Background: the rear end of a servo motor, which carries a bearing, the encoder and two connectors. Datum: joint face, z = 0, negative rearward; x right and y up from the shaft's axis, seen from the front.

- Motor body: bore 75; M3 threads at (±41, 24) and (±40.2, −21.5); 3 mm dowel at (41, 0), standing out 5.
- Bearing 15 × 35 × 11, z 2.2 to 13.2, 341 N, free to slide, pushed by a wave washer 1.7 high.
- Circuit board, bore 44, at z 10.1 to 11.7.
- Plugs through the bearing wall, at radius 24.1 to 31.4: 13.8 wide at 120°, 6.8 wide at 60°.
- Encoder, 48 across, from z −7.8 to −30.8. Its arm's 16 mm wide feet screw down at x ±32.5, z −13.5, and are slotted to shift ±2.5 along y.
- Connectors on top at y 45.6: 28 square, centred at x ±20, z −17.8; M3 screws on a 22.6 square. Plugs 15 across pass beneath.
- Removable cover, its seal at z −32.3, on four M3 screws at (±29, 26) and (±25, −24.5).
- Protective earth of the 460 V motor: a ring lug under an M3 screw at (3, 30), z −11.
- IP51, 113 °C; 12,000 a year.

So many seats, windows and bosses in one piece call for die casting, here in A380. Joint face, spigot, bearing seat, connector pad, gasket land and the seats of feet and earth lug are then machined.

The bearing's hub is 42 mm across and reaches through the board's 44 mm bore, with a bevel to lead it in. Its 35.025 mm seat lets the bearing slide. The floor at z 0.5 leaves the washer its 1.7 mm.

The larger window is 15.4 mm wide and runs from radius 23.3 to 32.7, so the plug has 0.8 mm at each side. The pad has 17 mm holes for the connectors' plugs, and ribs below it give the M3 threads their depth.

Above the bearing the cup narrows to 72 mm, so the two upper screws sit outside it and clamp only a 2.8 mm front band. The lower two run the full 35.3 mm from the rear. Each encoder foot gets a bar 19 mm long, milled right across, so its whole 16 mm width is supported in the middle position, and all but 1 mm of it at either end of the arm's adjustment.

CAD program (build123d, mm):

```python
"""Rear housing. Z = 0 is its joint face; only JOINT_Z and SWIVEL_Z count from the motor's front mounting face, 110.7 ahead of it."""

from functools import cache
from math import atan2, cos, degrees, hypot, radians, sin, tan
from build123d import *

FLANGE_T = 9.9
SEAT_PLAY = 0.025  # the seat is G7, so that the bearing slides
STOCK = 0.5
CORE_DRAFT = 3
BLEND = 0.5
SPIGOT_L, SPIGOT_PLAY, LEAD_IN = 5.6, 0.05, 0.6
GLAND_W = 2.1
GLAND_DEPTH = 1.15
GLAND_AT = 1.5
HOUSING_L, HALF, SHOULDER, RECESS_R = 100.8, 44.6, 28, 7
RAIL = 19
PANEL = 9.7
REAR_BORE = 75
JOINT_Z = -FLANGE_T - HOUSING_L
DOWEL = (3, 10)
REAR_DOWEL = (41, 0)
DOWEL_PLAY = 0.1
DOWEL_DEPTH = 6
REAR_L, BAND_T, PAD_H, TOWER = 35.3, 2.8, 45.6, 36
UPPER_SCREW, LOWER_SCREW = (41, 24), (40.2, -21.5)
CUP_FRONT = [(TOWER, PAD_H + 1.1, 0.8), (TOWER, 19.4, 3.5), (43.7, 19.4, 2.5), (43.7, -27.8, 2.5), (36.8, -27.8, 1.5), (36.8, -22.2, 1), (20.4, -37.5, 12)]
CUP_REAR = [(35.3, PAD_H + 0.4, 0.8), (35.3, 18.4, 3.5), (43.1, 18.4, 2.5), (43.1, -25.4, 2.5), (37.2, -25.4, 1.5), (37.2, -21, 1), (20.2, -36.8, 12)]
REBATE = [(33.9, 44.2, 4.6), (33.9, 17, 2), (41.7, 17, 4.6), (41.7, -15, 4.6), (19.8, -35.4, 11)]
LAND, WALL_T = 2.5, BAND_T
REBATE_Z = -REAR_L + 3
COVER_BOSS_D = 8.4
COVER_SCREWS = [(side * x, y) for x, y in ((29, 26), (25, -24.5)) for side in (1, -1)]
BOSS_D, RIB_W = 6.4, 6
REAR_BEARING = (15, 35, 11)
REAR_HUB_D, REAR_HUB_TOP, SPRING_SEAT, LIP_BORE = 42, 13.2, 0.5, 26
HUB_BEVEL = 2.4  # leads the hub into the link board and keeps nearly 5 mm of air to the coil ends
PHASE_WINDOW, SWITCH_WINDOW = (23.3, 32.7, 15.4), (23.3, 32.3, 10)  # for the stator's plugs: inner and outer radius, width
ARM_SCREW, ARM_SEAT, ARM_BAR = 32.5, -13.5, (6, 19)
EARTH_SCREW = (3, 30)
EARTH_SEAT = -11
M3_TAP, M3_DRILL = 6.6, 8.2
SWIVEL_Z, SWIVEL_X = -128.5, 20
BASE_SCREWS = 22.6
LEAD_HOLE = 17
PHASE_PLUG_AT = 120
SWITCH_PLUG_AT = 60
BOTTOM = (Align.CENTER, Align.CENTER, Align.MIN)
TOP = (Align.CENTER, Align.CENTER, Align.MAX)


def polar(r, angle):
    return r * cos(radians(angle)), r * sin(radians(angle))


def slope(angle):
    return tan(radians(angle))


def turned(point, angle):
    """A point of the XY plane, turned about the origin; a corner radius stays with it."""
    return (*polar(hypot(*point[:2]), degrees(atan2(point[1], point[0])) + angle), *point[2:])


def both_sides(half):
    """The whole outline of which half is the right side, from the top down."""
    return [*half, *[(-p[0], *p[1:]) for p in reversed(half)]]


def inset(corners, by):
    """A clockwise outline of (x, y, radius), moved inward."""
    moved = []
    for before, here, after in zip(corners[-1:] + corners, corners, corners[1:] + corners[:1]):
        a, b = ((Vector(q[:2]) - Vector(p[:2])).normalized() for p, q in ((before, here), (here, after)))
        step = Vector(a.Y + b.Y, -a.X - b.X) * (by / (1 + a.dot(b)))
        moved.append((here[0] + step.X, here[1] + step.Y, here[2] + (by if a.cross(b).Z > 0 else -by)))
    return moved


def profile(corners, plane=Plane.XY):
    """A sketch through corners (x, y) or (x, y, radius)."""
    face = Face(Wire.make_polygon([p[:2] for p in corners]))
    for p in corners:
        if len(p) > 2 and p[2]:
            face = face.fillet_2d(p[2], [min(face.vertices(), key=lambda v: hypot(v.X - p[0], v.Y - p[1]))])
    return plane * (face if face.normal_at().Z > 0 else -face)


def section(corners):
    """A half section of (radius, z), ready to be revolved about Z."""
    return profile(corners, Plane.XZ)


def level(z):
    return Plane.XY.offset(z)


def drilled(d, depth, tap=0, tap_depth=0):
    """The room of a blind hole that runs from the origin toward -Z, with its thread at the major diameter."""
    mouth = [(tap / 2, 0), (tap / 2, -tap_depth), (d / 2, -tap_depth)] if tap else [(d / 2, 0)]
    return Solid.revolve(section([(0, 0), *mouth, (d / 2, -depth), (0, -depth - d / 2 / slope(59))]), 360, Axis.Z)


def dowel_hole(d, depth):
    """The room of a blind hole with a lead-in, from the origin toward -Z."""
    return Solid.revolve(section([(0, 0), (d / 2 + 0.3, 0), (d / 2, -0.3), (d / 2, -depth), (0, -depth - d / 2 / slope(59))]), 360, Axis.Z)


def spigot(bore, root, way):
    """Half section of a spigot with O-ring gland and lead-in, from its root at z = root, the way that it points."""
    r, floor = (bore - SPIGOT_PLAY) / 2, bore / 2 - GLAND_DEPTH
    steps = [(r, 0), (r, GLAND_AT), (floor, GLAND_AT), (floor, GLAND_AT + GLAND_W), (r, GLAND_AT + GLAND_W), (r, SPIGOT_L - LEAD_IN), (r - LEAD_IN, SPIGOT_L)]
    return [(x, root + way * z) for x, z in steps]


UPPER_HOLES, LOWER_HOLES = ([(side * x, y) for side in (1, -1)] for x, y in (UPPER_SCREW, LOWER_SCREW))
BASE_HOLES = [(a * BASE_SCREWS / 2, b * BASE_SCREWS / 2) for a in (1, -1) for b in (1, -1)]
PAD_HOLES = [(side * SWIVEL_X + x, SWIVEL_Z - JOINT_Z + z) for side in (-1, 1) for x, z in BASE_HOLES]
ARM_HOLES = [(ARM_SCREW, 0), (-ARM_SCREW, 0)]


def band_outline():
    side = [(HALF, RAIL, 3), (HALF - 1.1, (RAIL + PANEL) / 2, 6), (HALF, PANEL, 3)]
    return both_sides([CUP_FRONT[0], (TOWER, SHOULDER, 3), (HALF, SHOULDER, 2), *side, *[(x, -y, r) for x, y, r in reversed(side)],
                       (HALF, -SHOULDER, 1.5), (SHOULDER, -SHOULDER, RECESS_R), (SHOULDER, -HALF, 2.5)])


@cache
def rear_casting():
    """The rear housing as it leaves the die, with stock on the joint face, spigot, bearing seat, pad, gasket land and the seats of torque arm and earth lug."""
    rebate, land = both_sides(REBATE), REBATE_Z - STOCK
    depth, seat, hub, ring = -WALL_T - land, REAR_BEARING[1] / 2, REAR_HUB_D / 2, REAR_BORE / 2
    lean = depth * slope(2)
    with BuildPart() as room:
        loft([profile(inset(rebate, LAND + lean), level(-WALL_T)), profile(inset(rebate, LAND), level(land))], ruled=True)
        with Locations(*[(x, y, -WALL_T) for x, y in COVER_SCREWS]):
            Cone(COVER_BOSS_D / 2, COVER_BOSS_D / 2 + lean / 2, depth, align=TOP, mode=Mode.SUBTRACT)
        inner, outer, low = SWIVEL_X - BASE_SCREWS / 2, SWIVEL_X + BASE_SCREWS / 2, PAD_H - M3_DRILL - 1.8
        for side in (1, -1):  # ribs that take the connector screws
            for a, b in ((inner - RIB_W / 2, inner + RIB_W / 2), (outer - RIB_W / 2, TOWER)):
                extrude(profile([(side * a, PAD_H), (side * b, PAD_H), (side * b, low, 2.5), (side * a, low, 2.5)], level(land)), amount=depth, taper=-2, mode=Mode.SUBTRACT)
        with BuildSketch(level(ARM_SEAT - STOCK)):  # a bar under the whole width of each foot of the torque arm
            with Locations(*ARM_HOLES):
                RectangleRounded(*ARM_BAR, 1.5)
        extrude(amount=-WALL_T - ARM_SEAT + STOCK, taper=-CORE_DRAFT, mode=Mode.SUBTRACT)
        with Locations((*EARTH_SCREW, -WALL_T)):
            Cone(BOSS_D / 2 + 0.2, BOSS_D / 2 + 0.7, -WALL_T - EARTH_SEAT + STOCK, align=TOP, mode=Mode.SUBTRACT)
        fillet(room.edges().group_by(Axis.Z)[-1], BLEND)
    with BuildPart() as rib:
        extrude(profile([(hub - 1, -1.5), (ring - 2, -1.5), (ring - 2, 1.5), (hub - 1, 1.5)]), amount=SPIGOT_L - 1, taper=CORE_DRAFT + 1)
    with BuildPart() as rear:
        loft([profile(both_sides(CUP_FRONT), level(-BAND_T)), profile(both_sides(CUP_REAR), level(-REAR_L))], ruled=True)
        # the side panels run on from the stator housing and fade out toward the rear
        loft([profile(both_sides([(x - 1.6, y + 6), (x, y), (x, -y), (x - 1.6, -y - 6)]), level(z))
              for x, y, z in ((HALF - 0.05, PANEL, -BAND_T), (CUP_REAR[2][0] - 0.05, PANEL + 1, 1 - REAR_L))], ruled=True)
        loft([profile(band_outline(), level(-BAND_T)), profile(inset(band_outline(), 0.15), level(STOCK))], ruled=True)
        Cylinder(ring - 2, 2, align=BOTTOM, mode=Mode.SUBTRACT)
        revolve(section([(ring - 3.6, 0), (ring + 0.6, 0), (ring + 0.6, STOCK), (ring + 0.35, SPIGOT_L), (ring - 3.2, SPIGOT_L)]), Axis.Z)
        revolve(section([(0, 0), (hub + 0.6, 0), (hub, REAR_HUB_TOP + STOCK - HUB_BEVEL), (hub - HUB_BEVEL, REAR_HUB_TOP + STOCK), (0, REAR_HUB_TOP + STOCK)]), Axis.Z)
        with PolarLocations(0, 6, 30):
            add(rib.part)
        fillet([edge for floor in rear.faces().filter_by(Plane.XY).filter_by_position(Axis.Z, -0.1, 0.1) for edge in floor.edges()], BLEND)
        add(room.part, mode=Mode.SUBTRACT)
        loft([profile(inset(rebate, 0.2), level(land)), profile(rebate, level(-REAR_L))], ruled=True, mode=Mode.SUBTRACT)
        revolve(section([(0, -WALL_T), (LIP_BORE / 2, -WALL_T), (LIP_BORE / 2 + 0.35, SPRING_SEAT + STOCK), (seat - 0.9, SPRING_SEAT + STOCK),
                         (seat - 0.25, REAR_HUB_TOP + STOCK), (0, REAR_HUB_TOP + STOCK)]), Axis.Z, mode=Mode.SUBTRACT)
        for (near, far, width), angle in ((PHASE_WINDOW, PHASE_PLUG_AT), (SWITCH_WINDOW, SWITCH_PLUG_AT)):
            corners = [(near, width / 2, 1.5), (far, width / 2, 3.5), (far, -width / 2, 3.5), (near, -width / 2, 1.5)]
            extrude(profile([turned(p, angle) for p in corners], level(-WALL_T)), amount=WALL_T, taper=-CORE_DRAFT, mode=Mode.SUBTRACT)
    return rear.part


seat, pad = (REAR_BEARING[1] + SEAT_PLAY) / 2, Plane.XZ.offset(-PAD_H)
with BuildPart() as rear:
    add(rear_casting())
    # joint face, spigot and bearing seat
    steps = spigot(REAR_BORE, 0, 1)
    revolve(section([(70, 0), *steps, (70, steps[-1][1])]), Axis.Z, mode=Mode.SUBTRACT)
    revolve(section([(0, SPRING_SEAT), (seat, SPRING_SEAT), (seat, REAR_HUB_TOP - LEAD_IN), (seat + LEAD_IN, REAR_HUB_TOP), (25, REAR_HUB_TOP), (25, 20), (0, 20)]),
            Axis.Z, mode=Mode.SUBTRACT)
    # connector pad
    split(bisect_by=pad, keep=Keep.TOP)
    with Locations(*[Location((x, PAD_H, z), (-90, 0, 0)) for x, z in PAD_HOLES]):
        add(drilled(2.5, M3_DRILL, 3, M3_TAP), mode=Mode.SUBTRACT)
    with Locations(*[Location((side * SWIVEL_X, PAD_H, SWIVEL_Z - JOINT_Z), (-90, 0, 0)) for side in (1, -1)]):
        Cylinder(LEAD_HOLE / 2, 12, align=TOP, mode=Mode.SUBTRACT)
    # gasket land and the seats of torque arm and earth lug
    extrude(profile(inset(both_sides(REBATE), 0.25), level(REBATE_Z)), amount=-1, mode=Mode.SUBTRACT)
    with BuildSketch(level(ARM_SEAT)):
        with Locations(*ARM_HOLES):
            Rectangle(ARM_BAR[0] + 1, ARM_BAR[1] + 1)
    extrude(amount=-1, mode=Mode.SUBTRACT)
    with Locations((*EARTH_SCREW, EARTH_SEAT)):
        Cylinder(8 / 2, 1, align=TOP, mode=Mode.SUBTRACT)
    for spots, z in ((COVER_SCREWS, REBATE_Z), (ARM_HOLES, ARM_SEAT), ([EARTH_SCREW], EARTH_SEAT)):
        with Locations(*[Location((x, y, z), (180, 0, 0)) for x, y in spots]):
            add(drilled(2.5, M3_DRILL, 3, M3_TAP), mode=Mode.SUBTRACT)
    with Locations(*UPPER_HOLES, *LOWER_HOLES):
        Hole(3.4 / 2)
    with Locations(REAR_DOWEL):
        add(dowel_hole(DOWEL[0] + DOWEL_PLAY, DOWEL_DEPTH), mode=Mode.SUBTRACT)

result = rear.part
```
